Four M16 bolts hold a stainless tow strut to the nose of a sonar vehicle, in two level rows. They come through from behind, and their ends arrive between two webs where no spanner fits. Design what they screw into; one is needed for each row, so two a year.

Take the strut flange's front face as the datum, and the middle plane between the webs.
- The bolts stand 62 mm to each side of the middle and reach 20 mm past the face.
- The webs' inner faces are 85 mm to each side, with weld beads of up to 8 mm in the corners.
- Beyond the lower row's bolt ends, a solid block begins 25 mm ahead of the face.
- The rows are 68 mm apart.

A snatch on the tether can pull one bolt with about 45 kN. It all stands in sea water.

A loose nut would turn with its bolt, and nobody could hold it. One bar with both threads cannot turn, since each bolt holds it for the other.

It is sawn from 20 × 40 mm flat bar of stainless 316, the strut's own steel, then drilled and tapped M16 right through, 124 mm between centres. At 154 mm long it leaves 8 mm at each end, so it lies flat on the flange and doesn't ride up on the weld beads.

The 20 mm thickness uses the bolts' whole reach and stays 5 mm clear of the block. Counting half of the thread's cylinder, π × 16 × 20 / 2 = 503 mm², a pull of 45 kN shears it at about 90 MPa, below the 118 or so at which this steel yields in shear. The 40 mm width leaves 12 mm beside each thread and 28 mm between the rows.

CAD program (build123d, mm):

```python
"""Strut nut bar."""

from collections import namedtuple
from functools import cache
from build123d import *

SIDES = (1, -1)  # port, starboard
BEAD = 8
BOSS_W = 170
STRUT_BOLT_Y = 62
NUT_BAR = (BOSS_W - 2 * BEAD, 40, 20)
Z = Vector(0, 0, 1)
ON_FLOOR = (Align.CENTER, Align.CENTER, Align.MIN)
COARSE = {3: 0.5, 4: 0.7, 6: 1, 8: 1.25, 10: 1.5, 12: 1.75, 16: 2, 20: 2.5}
Bore = namedtuple("Bore", "at along d depth thread thread_depth pitch sink reamed flat", defaults=(0, 0, 0, 0, False, False))


def facing(at, way, x_dir=None):
    return Location(Plane(origin=at, x_dir=x_dir, z_dir=way))


def tapped(at, along, d, depth, pitch=None):
    pitch = pitch or COARSE[d]
    return Bore(Vector(at), Vector(along), round((d - pitch) * 10 + 0.01) / 10, depth + 3 * pitch, d, depth, pitch)


def tapped_through(at, along, d, thickness):
    return tapped(at, along, d, thickness + 3 * COARSE[d])


def cut_holes(bores):
    """Drills, taps and countersinks the piece that is being built."""
    tools = []
    for b in bores:
        r, mouth = b.d / 2, max(b.d, b.thread, b.sink) / 2
        wall = [(mouth, 0), (r, r - mouth)] if b.sink else [(mouth, -b.thread_depth), (r, -b.thread_depth)] if b.thread else []
        tools.append(facing(b.at, -b.along) * turned((0, 1), (mouth, 1), *wall, (r, (0 if b.flat else 0.6 * r) - b.depth), (0, -b.depth)))
    add(tools, mode=Mode.SUBTRACT)


@cache
def turned(*half_section):
    with BuildPart() as piece:
        with BuildSketch(Plane.XZ):
            Polygon(*half_section, align=None)
        revolve(axis=Axis.Z)
    return piece.part


NUT_BAR_HOLES = [tapped_through((s * STRUT_BOLT_Y, 0, NUT_BAR[2]), -Z, 16, NUT_BAR[2]) for s in SIDES]

with BuildPart() as bar:
    Box(*NUT_BAR, align=ON_FLOOR)
    cut_holes(NUT_BAR_HOLES)

result = bar.part
```
